At each end of a mixer's lid, a collar under the 4 mm lid plate guides it on a 25 mm stainless post and lets a bought star knob with an M8 × 16 stud lock it there, on the side away from the lid's middle. It holds a plastic sleeve of 29.1 mm diameter with a ring of 32 × 1.5 mm, whose top lies level with the plate's underside. Four M3 studs stand 12 mm out of that underside, each 14 mm from the post's axis both along and across the lid. Towards the middle, a sponge begins 29 mm from the post's axis and reaches 34 mm below the plate. When the lid hangs on one post only, its 14 N act 175 mm from the axis, and the guide has to cross a groove 12 mm high in the post without tipping. The knob is tightened to about 1.2 N m; 4,000 a year.

Hanging on one post, the lid tips with 14 × 175 = 2.5 N m, and a plain low collar would tip as its edge crosses the groove. This one is only 13 mm high, but on the sponge's side a heel reaches 15 mm further down. That is where the tipping lid bears on the post. The heel is 16 mm wide and backs the sleeve with 3.5 mm of metal.

I turn the collar from 6061-T6, mill the heel and anodise it. At 50 mm across it stays 4 mm clear of the sponge and 3.5 mm short of the knob's face when the stud meets the post.

The cross hole is tapped M8 over 10.5 mm. At 1.2 N m the stud presses with roughly 1,200 / (0.2 × 8) = 750 N.

The 29 mm bore grips the sleeve by 0.1 mm, and a counterbore of 32.4 × 1.6 mm takes its ring, which the plate then shuts in. Four pockets from below hide the nuts that hold the collar to the plate.

The model, in FreeCAD:

```python
"""Collar, the way up it is used: the plate's underside lies at z = 13, the post's axis is Z, and the lid's middle is towards -X."""

import FreeCAD as App
import Part
from FreeCAD import Vector

COLLAR_D, COLLAR_H = 50, 13
CLAMP_DOWN = COLLAR_H / 2
SLEEVE_D = 29
RING_SEAT = (32.4, 1.6)
HEEL_L, HEEL_D, HEEL_W = 15, 36, 16
COLLAR_STUDS = 14
NUT_POCKET = (8.5, 6.5)
STAR_THREAD = 8
CLEAR = {3: 3.4, 4: 4.5, 5: 5.5, 8: 9, 12: 13.5}  # clearance holes
EDGE = 0.5


def corners(x, y):
    return [(-x, -y), (x, -y), (x, y), (-x, y)]


COLLAR_HOLES = corners(COLLAR_STUDS, COLLAR_STUDS)


def cross_hole(d):
    """The way of the clamp knob's stud through collar and sleeve."""
    return Part.makeCylinder(d / 2, COLLAR_D, Vector(0, 0, COLLAR_H - CLAMP_DOWN), Vector(1, 0, 0))


collar = Part.makeCylinder(COLLAR_D / 2, COLLAR_H)
collar = collar.makeChamfer(EDGE, [e for e in collar.Edges if e.CenterOfMass.z < EDGE])

heel = Part.makeCylinder(HEEL_D / 2, HEEL_L, Vector(0, 0, -HEEL_L))
heel = heel.common(Part.makeBox(HEEL_D, HEEL_W, HEEL_L, Vector(-HEEL_D, -HEEL_W / 2, -HEEL_L)))
collar = collar.fuse(heel).removeSplitter()

# sleeve bore and ring seat
collar = collar.cut(Part.makeCylinder(SLEEVE_D / 2, HEEL_L + COLLAR_H + 2, Vector(0, 0, -HEEL_L - 1)))
collar = collar.cut(Part.makeCylinder(RING_SEAT[0] / 2, RING_SEAT[1] + 1, Vector(0, 0, COLLAR_H - RING_SEAT[1])))

# stud holes with nut pockets from below
for x, y in COLLAR_HOLES:
    collar = collar.cut(Part.makeCylinder(CLEAR[3] / 2, COLLAR_H + 2, Vector(x, y, -1)))
    collar = collar.cut(Part.makeCylinder(NUT_POCKET[0] / 2, NUT_POCKET[1] + 1, Vector(x, y, -1)))

collar = collar.cut(cross_hole(STAR_THREAD))

result = collar.removeSplitter()
Part.show(result)
```
